On a hydraulic cylinder's 29.95 mm steel pin in an underwater arm, a spacer must keep the cylinder's eye in its place along the pin. It fills the space between an aluminium plate or steel shim and the 44 mm flange of a phenolic bush, 48.0 mm in two places and 48.2 mm in a third, and must leave the eye free to swing. The side force is the cylinder's own 9 kg, doubled by swell to about 180 N. Sea water and sand get in, nobody greases it, and 36 go into a year's vehicles.

Acetal suits this place: it slides on the bush without grease, doesn't corrode between steel and aluminium, and takes up little water, so its length holds. I turn it from bar.

One length serves all three places. At 47.7 mm it leaves 0.3 mm in the two shorter gaps and 0.5 mm in the longer, so the eye swings freely and still stays near its middle.

The bore is 30.2 mm, 0.25 mm over the pin, and slides on by hand. The outside is 38 mm, so the whole end face lies within the 44 mm flange. That face has 359 mm² inside its bevel, on which 180 N gives 0.5 MPa; strength decides nothing here. The outer edges are bevelled 0.5 mm.

CAD program (FreeCAD, mm):

```python
"""Short sleeve."""

import FreeCAD as App
import Part
from FreeCAD import Vector

play = 0.2  # end play of a pivot, each side
link_half = 78
lug_t = 15
flange_t = 2
ram_pin_d = 30
sleeve_d = 38
eye_t = 26
eye_half = eye_t / 2 + flange_t + play


def ring(inner, outer, z0, z1, edge=0.5):
    """A ring about z, its outer edges chamfered."""
    body = Part.makeCylinder(outer / 2, z1 - z0, Vector(0, 0, z0))
    rims = [e for e in body.Edges if isinstance(e.Curve, Part.Circle)]
    body = body.makeChamfer(edge, rims)
    bore = Part.makeCylinder(inner / 2, z1 - z0 + 2, Vector(0, 0, z0 - 1))
    return body.cut(bore)


sleeve_length = link_half - lug_t - eye_half

result = ring(ram_pin_d + 0.2, sleeve_d, 0, sleeve_length - 0.1)
Part.show(result)
```
